- Stiffens the outside of a grab shell's side plate (cheek), and spreads the hinge's force of about 1 MN toward the digging blade and the top edge.
- Datum: hinge axis, x outward, z up, shell open; mm.
- Cheek: 25 thick. Its edge runs round the hinge at R 345, past a heel at (40, −520) to the blade, up at x = 2,930, over the crown and back to (1,326, 2,083).
- Hinge boss: 290 in diameter, at the datum, through cheek and band.
- Blade: its end fills x 2,790 to 2,920, z −1,365 to −765.
- Cutting edge: welded under the blade, z −1,465 to −1,365, with its outer face at x 2,905. It is 15 thick at the lip, and its inner face slopes at 50° from level to 99 thick at the blade. The cheek's edge follows that slope from z −1,445 up.
- The hinge pin's locking plate lies on the outer face, with two M20 bolts 170.5 out along −20° and 90 to either side of that line.
- At most 35 may be added outside the cheek.
- Clay, boulders and sea water. Four a year.

The force enters at the hinge and leaves mainly at the blade, so metal is needed along those ways and not over the whole cheek. I cut the band from 30 mm S355 plate, within the 35 mm allowed. It follows the cheek's own edge, which keeps the sides flush.

A large bay is then taken out toward the back. It leaves two arms from the hinge: one to the blade, one to the top edge. The lower arm meets the blade over its full 600 mm height. The bay starts with a 375 mm radius, so there is no sharp corner where the arms part. It removes about 4.5 m², or 4.5 × 0.03 × 7.85 = 1.1 t from each band.

The boss hole is 0.2 mm over 290 mm for welding. The two M20 holes are tapped straight into the band, whose 30 mm gives them a full thread.

The model, in CadQuery:

```python
"""Cheek band. The origin is on the hinge axis; the program's x and y are the brief's x and z, and the plate's thickness runs along the program's z."""

import math
import cadquery as cq

SIDES = (-1, 1)
WELD_GAP, ROOT_GAP = 0.1, 1  # what is welded into a cut hole is dressed to fit it; a notch leaves a root gap
LAND = 20  # beside a fillet weld
MAIN_PIN = 200
MAIN_BOSS = (290, 90)
KEEPER_HOLE = (95, 90)
BOWL_X = 2910
BOWL_RISE = 700
BOWL_BENDS = ((2600, 15, 50), (950, 82, 450))  # outer radius, angle, flat after it
BLADE_X, BLADE_T, BLADE_H = 2920, 130, 600
EDGE_Z, EDGE_H, EDGE_BEVEL, EDGE_LAND = -1465, 100, 50, 15
EDGE_SET = 15
BAND_T = 30
EAR_R = 345
HEEL = (40, -520, 30)
BAND_BAY, BAND_TOP = (930, 290, 375), (2080, 2240)


def polar(r, angle, centre=(0, 0)):
    return (centre[0] + r * math.cos(math.radians(angle)), centre[1] + r * math.sin(math.radians(angle)))


def bearing_to(a, b):
    return math.degrees(math.atan2(b[1] - a[1], b[0] - a[0]))


def sin(angle):
    return math.sin(math.radians(angle))


def bowl_curve(out):
    """The two arcs of the bowl as (x, z, radius), and its top edge, at a distance outside its outer face."""
    point, angle, arcs = (BOWL_X, BOWL_RISE), 0, []
    for radius, turn, flat in BOWL_BENDS:
        centre = polar(-radius, angle, point)
        angle += turn
        arcs.append((*centre, radius + out))
        point = polar(flat, angle + 90, polar(radius, angle, centre))
    return arcs, polar(out, angle, point)


def keeper_edge(pin):
    """From a pin's axis to the floor of its slot."""
    return pin * 3 / 8


def keeper_holes(pin, angle, centre=(0, 0)):
    return [polar(side * KEEPER_HOLE[1], angle + 90, polar(keeper_edge(pin) + 0.5 + KEEPER_HOLE[0], angle, centre)) for side in SIDES]


BLADE_Z = EDGE_Z + EDGE_H
EDGE_X = BLADE_X - EDGE_SET
BLADE_TOP = BLADE_Z + BLADE_H
CHEEK_TOP = bowl_curve(LAND)[1]
HINGE_KEEPER = -20


def belt(*corners):
    """An outline that runs anticlockwise round circles (x, y, r) like a belt; r < 0 is a hollow, (x, y) a sharp corner."""
    circles = [(*c, 0)[:3] for c in corners]
    pairs = list(zip(circles, circles[1:] + circles[:1]))
    normals = [bearing_to(a, b) + math.degrees(math.asin((a[2] - b[2]) / math.dist(a[:2], b[:2]))) - 90 for a, b in pairs]
    outline = cq.Workplane("XY").moveTo(*polar(circles[0][2], normals[-1], circles[0]))
    for k, (a, b) in enumerate(pairs):
        if a[2]:
            turn = (normals[k] - normals[k - 1]) % 360 - 360 * (a[2] < 0)
            outline = outline.threePointArc(polar(a[2], normals[k - 1] + turn / 2, a), polar(a[2], normals[k], a))
        outline = outline.lineTo(*polar(b[2], normals[k], b))
    return outline.close()


def cheek_outline():
    """Two shut cheeks meet at the blades, and leave a wedge open toward their heels, which lets the water out of a bite of clay and boulders."""
    land, face, under, over = (EDGE_X - EDGE_LAND - WELD_GAP, EDGE_Z), BLADE_X - BLADE_T - WELD_GAP, BLADE_Z - ROOT_GAP, BLADE_TOP + ROOT_GAP
    on_bevel = [polar(rise / sin(EDGE_BEVEL), 180 - EDGE_BEVEL, land) for rise in (LAND, under - EDGE_Z)]
    return belt((0, 0, EAR_R), HEEL, *on_bevel, (face, under), (face, over), (BOWL_X + LAND, over), *bowl_curve(LAND)[0], CHEEK_TOP)


bay = belt(BAND_BAY, (BLADE_X - BLADE_T, BLADE_TOP), (BLADE_X + LAND, BLADE_TOP), (BLADE_X + LAND, BAND_TOP[1]), BAND_TOP).extrude(BAND_T)

result = (
    cheek_outline()
    .extrude(BAND_T)
    .cut(bay)
    .faces(">Z")
    .workplane(origin=(0, 0, 0))
    .hole(MAIN_BOSS[0] + 2 * WELD_GAP)
    .pushPoints(keeper_holes(MAIN_PIN, HINGE_KEEPER))
    .hole(20)
)
```
